A door roller's carriage swivels under a steel arm, and this part is the bearing between them. It is fixed in a 15 mm hole through the arm's 5 mm plate, which is flat for at least 10 mm from the hole's axis, and turns on a hardened steel journal 9.9 mm across. The journal stands between two flat steel faces 12.6 mm apart, centred on the plate.

The arm presses down with 300 N, which must pass to the lower face, and the carriage tilts the journal with 10,500 Nmm. Swings are slow, the grease is never renewed, and road grit is about. Yearly need: 50,000.

Tilt decides the length. A bush only as long as the plate is thick would see 6 × 10,500 / (9.9 × 5²) = 255 MPa at its edge. I run it almost from face to face, 12.4 mm long, which leaves 0.2 mm of end play. Some 12 mm bears after the chamfers, and the edge pressure falls to 44 MPa. Phosphor bronze takes that in poor grease against a hard journal.

Below the plate an 18 mm collar carries the arm's 300 N down to the lower face. The seat is knurled 0.06 mm oversize, at half the knurl's depth, for the press fit. Above the plate its end is staked into a 16.5 mm bead, 1 mm high, so tilting can't work the bush out. A 13.6 mm neck carries the bore on up to the top face.

The blank is cold formed and pierced, the 10 mm bore reamed, and the ends ground, because the length sets the end play.

CAD program (FreeCAD, mm):

```python
"""Pivot bush. Its origin is on the axis in the middle of the arm's plate; +z points down, so the collar is at +z."""

import FreeCAD as App
import Part
from FreeCAD import Vector

ARM_T = 5
BUSH_SEAT, LEAD_IN = 15, 0.4
GAP = 13  # between the two steel faces, before they are drawn against the journal's ends
PIVOT_BORE = 10
END_PLAY = 0.2
KNURL_GRIP = 0.06  # on the seat's diameter, at half the depth of its straight knurls
SPACER_ROOM = 0.4  # lets the journal in between the faces, and is gone once they are drawn against it
SPACER_L = GAP - SPACER_ROOM
BUSH_END = (SPACER_L - END_PLAY) / 2
COLLAR_D, NECK_D, BEAD_D, BEAD_H = 18, 13.6, 16.5, 1


def rod(diameter, start, end):
    """A round length along z."""
    return Part.makeCylinder(diameter / 2, end - start, Vector(0, 0, start))


bush = rod(COLLAR_D, ARM_T / 2, BUSH_END).multiFuse([  # the door's weight presses the arm on it
    rod(BUSH_SEAT + KNURL_GRIP, -ARM_T / 2, ARM_T / 2),
    rod(BEAD_D, -ARM_T / 2 - BEAD_H, -ARM_T / 2),  # the seat's end, staked over the arm
    rod(NECK_D, -BUSH_END, -ARM_T / 2),
])
bush = bush.cut(rod(PIVOT_BORE, -BUSH_END, BUSH_END)).removeSplitter()

end_edges = [e for e in bush.Edges if abs(abs(e.CenterOfMass.z) - BUSH_END) < 1e-4]
bush = bush.makeChamfer(LEAD_IN / 2, end_edges)

result = bush
Part.show(result)
```
